The arch over a serving robot's trays needs a dark underside that hides its steel strap and cables. Datum: midway between the posts at their upper ends; x across, y rearward, z up along the posts.

- Posts end at z 0: outer faces at x ±225, inner faces at x ±196, 62 mm wide there and 88 mm near the outside.
- Upper cover: its outer line runs through x 225, z 0; x 224, z 47; x 120, z 113. It is 3 mm thick.
- Steel strap: 52 mm wide, 5 mm thick, underside at z 61. Beyond x ±160 it bends down and runs into the posts, its inner face at x ±200. M4 threads at x ±95; at x ±150 a 3.5 mm screw passes on into the upper cover.
- Screen housing: a plate closes the front. Its rear face is at y −44 at z 113 and leans back 7° against the posts. Its rounded lower end is at z 23, 174 mm wide; from there it widens to 238 mm at z 113.
- Guests see it from below; screw heads should be sunk.
- 1,500 a year.

The shell joins three shapes: two posts and the plate under the screen. I mould it in dark PC-ABS as an open trough with 3 mm walls. It starts with the posts' own section, 88 mm narrowing to 62 mm, so the line runs on round the corner. Those sloping sides also let the core out upward.

The underside rises to z 43 near x ±121, then dips to z 23 in the middle and swells forward by 33 mm. There it meets the lower end of the screen's plate. Where the plate covers the front, the shell is cut away, with a 0.5 mm gap.

Four screw wells stand up to the strap's underside. Each is a cored tube, 9.5 mm inside, with 3 mm of plastic under the screw's head. The heads therefore sit deep in the arch and short screws suffice. The two at x ±150 hold the upper cover as well.

The part in FreeCAD (millimetres):

```python
"""Arch shell. x and y are the brief's; the brief's z 0 is at z 975 here."""

import FreeCAD as App
import Part
from FreeCAD import Vector
import math

SIDES = (-1, 1)
WALL = 3  # mouldings
GAP = 0.5  # seam between two covers
CLEAR = {3: 3.4, 4: 4.5, 5: 5.5, 6: 6.6, 8: 9}  # clearance holes, ISO 273 medium
TAPPING_CLEAR = 3.9
WELL_D, WELL_WALL = 9.5, 2.2  # cored well that a screw head sits in
POST_LEAN, POST_Y = 8, -40
POST = App.Placement(Vector(0, POST_Y, 0), App.Rotation(Vector(1, 0, 0), -POST_LEAN))
POST_X = 240
POST_JOG = 15
POST_THICK = 29
POST_DEPTH = 92
POST_FACE = 62
KNEE_X = POST_X - POST_JOG
ARCH_SEAM = 975
ARCH_TOP, ARCH_PEAK, ARCH_SHOULDER = 1088, 120, (223.7, 1022)
ARCH_UNDER = [(KNEE_X - POST_THICK, ARCH_SEAM), (195, 1008), (121, 1018), (72, 998)]
ARCH_BLENDS, CHIN_BULGE = (0.3, 0.07, 0.3), 33
ARCH_WELLS = (95, 150)
CORE_TOP = 1041
STRAP_T = 5  # thickness of the steel strap
HEAD_TILT = 15
HEAD = App.Placement(Vector(0, 26, 1147), App.Rotation(Vector(1, 0, 0), 90 - HEAD_TILT))
HEAD_D = 54
FAR = 1500


def tan(degrees):
    return math.tan(math.radians(degrees))


def path(corners):
    """A closed wire through corners (point, radius), rounded where the radius is not 0."""
    points, ends = [c[0] for c in corners], []
    for k, (p, r) in enumerate(corners):
        if not r:
            ends.append((p, None, p))
            continue
        a, b = (points[k - 1] - p).normalize(), (points[(k + 1) % len(points)] - p).normalize()
        half = a.getAngle(b) / 2
        middle = p + (a + b).normalize() * (r / math.sin(half) - r)
        ends.append((p + a * (r / math.tan(half)), middle, p + b * (r / math.tan(half))))
    edges = []
    for k, (first, middle, last) in enumerate(ends):
        if middle is not None:
            edges.append(Part.Arc(first, middle, last).toShape())
        following = ends[(k + 1) % len(ends)][0]
        edges.append(Part.LineSegment(last, following).toShape())
    return Part.Wire(edges)


def both_sides(half):
    """Corners of the +x half, followed by their mirror images."""
    return half + [(-x, y) for x, y in half[::-1]]


def beside(corners, distance):
    """Corners of an open line, moved to its left."""
    points = [Vector(x, y, 0) for x, y in corners]
    ways = [(b - a).normalize() for a, b in zip(points, points[1:])]
    moved = []
    for p, a, b in zip(points, ways[:1] + ways, ways + ways[-1:]):
        q = p + Vector(-(a + b).y, (a + b).x, 0) * (distance / (1 + a.dot(b)))
        moved.append((q.x, q.y))
    return moved


def taper(d, z0, z1, draft=1):
    """A cone on the z axis, d across at z0, that widens toward z1."""
    way = math.copysign(1, z1 - z0)
    height = abs(z1 - z0)
    return Part.makeCone(d / 2, d / 2 + height * tan(draft), height, Vector(0, 0, z0), Vector(0, 0, way))


def well(seat, mouth, hole):
    """A cored screw well that bears at height seat and opens at mouth: its body, and the hollow and hole in it."""
    way = math.copysign(1, mouth - seat)
    hollow = taper(WELL_D, seat + way * WALL, mouth + way * 20, 1.5).fuse(taper(hole, seat - way, seat + way * (WALL + 1)))
    return taper(WELL_D + 2 * WELL_WALL, seat, mouth, 1.5), hollow


CHANNEL_HALF = POST_DEPTH / 2 - 2
ARCH_LINE = both_sides([(KNEE_X, ARCH_SEAM), ARCH_SHOULDER, (ARCH_PEAK, ARCH_TOP)])
HEAD_ON_ARCH = POST.inverse() * HEAD
BIB_BACK = -HEAD_D - WALL - GAP


def arch_body(wall=0):
    """The dark underside of the arch, lofted through its sections; with a wall, the room inside it."""
    rim = beside(ARCH_LINE, WALL + GAP - wall / 2)[:3]
    rim.append((ARCH_UNDER[3][0] + 8, rim[2][1]))
    under = beside(both_sides(ARCH_UNDER), -wall)[:4]
    rows = [(*a, *b, bulge) for a, b, bulge in zip(rim, under, (0, 0, 0, CHIN_BULGE))]
    rows[0] = (rim[0][0], ARCH_SEAM - wall / 3, under[0][0], ARCH_SEAM - wall / 3, 0)
    rows += [(-a, b, -c, d, bulge) for a, b, c, d, bulge in rows[::-1]]

    def mix(a, b, t):
        return tuple(p + (q - p) * t for p, q in zip(a, b))

    def section(row):
        top, floor = Vector(row[0], 0, row[1]), Vector(row[2], 0, row[3])
        depth, wide, face, r = (floor - top).Length, CHANNEL_HALF - wall * 0.95, POST_FACE / 2 - wall * 0.75, 7 - wall
        bulge = row[4] * (1 - wall / 100)
        return path([
            (top + Vector(0, -wide - bulge, 0), 0),
            (top + Vector(0, wide, 0), 0),
            (floor + Vector(0, face, 0), r),
            (floor + Vector(0, -face - bulge, 0), r),
        ])

    spans, last = [], rows[0]
    for k, blend in enumerate(ARCH_BLENDS + ARCH_BLENDS[::-1], 1):
        runs = [math.dist(rows[k][:2], rows[j][:2]) for j in (k - 1, k + 1)]
        before, after = [mix(rows[k], rows[j], blend * min(runs) / run) for j, run in zip((k - 1, k + 1), runs)]
        spans += [[last, before], [mix(mix(before, rows[k], t), mix(rows[k], after, t), t) for t in (0, 0.25, 0.5, 0.75, 1)]]
        last = after
    spans.append([last, rows[-1]])
    lofts = [Part.makeLoft([section(row) for row in span], True, False, False, 8) for span in spans]
    return lofts[0].multiFuse(lofts[1:])


def arch_wells():
    """Bodies and hollows of the screw wells under the arch."""
    pairs = []
    for x, hole, mouth in zip(ARCH_WELLS, (CLEAR[4], TAPPING_CLEAR), (995, 1005)):
        pairs += [[s.translated(Vector(side * x, 0, 0)) for s in well(CORE_TOP - STRAP_T, mouth, hole)] for side in SIDES]
    return zip(*pairs)


def behind_head():
    """What is cut off the shell's front, where the screen housing's plate closes it."""
    width = 2 * ARCH_PEAK + 10
    block = Part.makeBox(width, FAR, -BIB_BACK, Vector(-width / 2, -FAR / 2, BIB_BACK))
    return block.transformed(HEAD_ON_ARCH.toMatrix())


bodies, hollows = arch_wells()
room = arch_body(WALL).cut(list(bodies))
shell = arch_body().cut(room)
shell = shell.cut(list(hollows))
shell = shell.cut(behind_head())

result = shell
Part.show(result)
```
